The head of a concrete machine tips about two 22 mm pins, one at each end of a welded frame. Each pin needs a bearing place at the frame's end.

- The frame ends in two upright steel cheeks, 12.7 mm thick, 84 mm high and 46 mm apart. The pin's axis lies midway between them and at half their height, square to their ends.
- The pin runs in a lined bush, 25 mm outside and 10 mm long, with 0.03 mm of play. Both ends' bushes must line up.
- The pin's 36 mm head lies between the cheeks. The swinging bracket's face is 12 mm outside the cheeks' ends.
- Loads at one end: 8.1 kN across the pin when the machine drives against an obstacle, and 3 kN along it from the auger.
- Slurry and wash water; 240 a year.

The part closes the cheeks' open end and holds the bush, so a flat plate welded across both does the job. S355, laser-cut, 9.53 mm thick: nearly the bush's length, and still inside the 12 mm up to the bracket.

Thrust along the pin bends it between the cheeks. Taking 3 kN at the middle of a 59 mm span, with the 25 mm hole taken out of the 84 mm height, the stress is about 49 MPa. Across the pin, 8.1 kN bears on the bush's seat at 34 MPa.

The plate is 83.4 mm wide, 6 mm more than the cheeks on each side, which leaves a ledge for the fillet welds. Its height equals theirs. The bush's seat is reamed after welding, in line with the one at the other end, because welding heat moves it. A hole cut at the seat's full 25 mm would leave the reamer nothing, so the laser cuts it at 23 mm, which leaves 1 mm a side to bore and ream true.

CAD program (CadQuery, mm):

```python
"""Pivot plate."""

import cadquery as cq

T10 = 9.53
T13 = 12.7
CHEEK_GAP = 46
CHEEK_HALF = 42
PITCH_BUSH = (25, 10)
SEAT_STOCK = 1  # left on each side, to bore and ream the bush's seat after welding

CHEEK_X = CHEEK_GAP / 2 + T13

result = (
    cq.Workplane("XZ")
    .box(2 * (CHEEK_X + 6), 2 * CHEEK_HALF, T10)
    .edges("|Y")
    .fillet(4)
    .faces("<Y")
    .workplane(origin=(0, 0, 0))
    .hole(PITCH_BUSH[0] - 2 * SEAT_STOCK)
)
```
